- Presses a machine tool's guide rail sideways against a milled shoulder and keeps it there.
- Datum: rail's seat z 0, rail's side face y 0; mm.
- A groove beside the rail is open above. Its floor is at z -7, and its back wall leans outward by 10 degrees, 18 from the rail at z 5. Its near wall is cut back 1 under the rail.
- Each place has two M6 threads in the floor, 90 apart along the rail, 8.5 from its side.
- Places lie 320 or more apart along the rail.
- Roller blocks pass over at z 6.5 on the smaller rail size and z 8 on the larger. Nothing may touch them.
- Both rail sizes use the same piece.
- Oil and coolant reach it.
- 1104 a year.

Pulling a 10 degree wedge down into the groove turns screw force into side force. Two M6 screws at about 9 kN each give some 37 kN against the rail, with a friction of 0.15 on both faces.

The section is 18 wide at the top and 10 high. Set with its top at z 5, it stays 1.5 below the lower of the passing blocks and 2 above the groove's floor, so it seats on its flanks and doesn't bottom as long as the widths are held: each 0.1 of width moves the wedge 0.57 up or down. The bar's width of 18 must keep to +0/-0.11 and the groove's back wall to 0.1 either way, which leaves at least 0.9 under the blocks and 0.8 over the floor. The counterbores are 6 deep, which sinks the M6 heads flush and leaves 4 of steel under them. A length of 150 puts 30 beyond each screw.

At 1104 a year, C45 bar drawn to the wedge section pays: each piece is only sawn off, drilled and counterbored, with no slanted face to mill. Blackening is enough in oil.

The model, in OpenSCAD:

```openscad
// Rail wedge.

$fn = 96;

WEDGE = [150, 18, 10];
WEDGE_TAPER = 10;
WEDGE_GRIP = 4;
WEDGE_SCREWS = [for (x = [-45, 45]) [x, -8.5]];
CLEAR = 6.6;  // M6, ISO 273 medium
HEAD = 10;  // M6, ISO 4762
eps = 0.01;

// The wedge's width at a height over the rail's seat.
function wedge_back(z) = WEDGE[1] - (WEDGE[2] / 2 - z) * tan(WEDGE_TAPER);

WEDGE_SECTION = [
    [0, -WEDGE[2] / 2],
    [0, WEDGE[2] / 2],
    for (z = [WEDGE[2] / 2, -WEDGE[2] / 2]) [-wedge_back(z), z]
];

// Clearance hole, down from the origin, whose counterbore leaves `grip` under the screw's head.
module sunk(depth, grip) {
    translate([0, 0, -depth - eps])
        cylinder(d = CLEAR, h = depth + 2 * eps);
    translate([0, 0, grip - depth])
        cylinder(d = HEAD + 2, h = depth - grip + eps);
}

difference() {
    rotate([90, 0, 90])
        linear_extrude(WEDGE[0], center = true)
            polygon(WEDGE_SECTION);
    for (p = WEDGE_SCREWS)
        translate([p[0], p[1], WEDGE[2] / 2])
            sunk(WEDGE[2], WEDGE_GRIP);
}
```
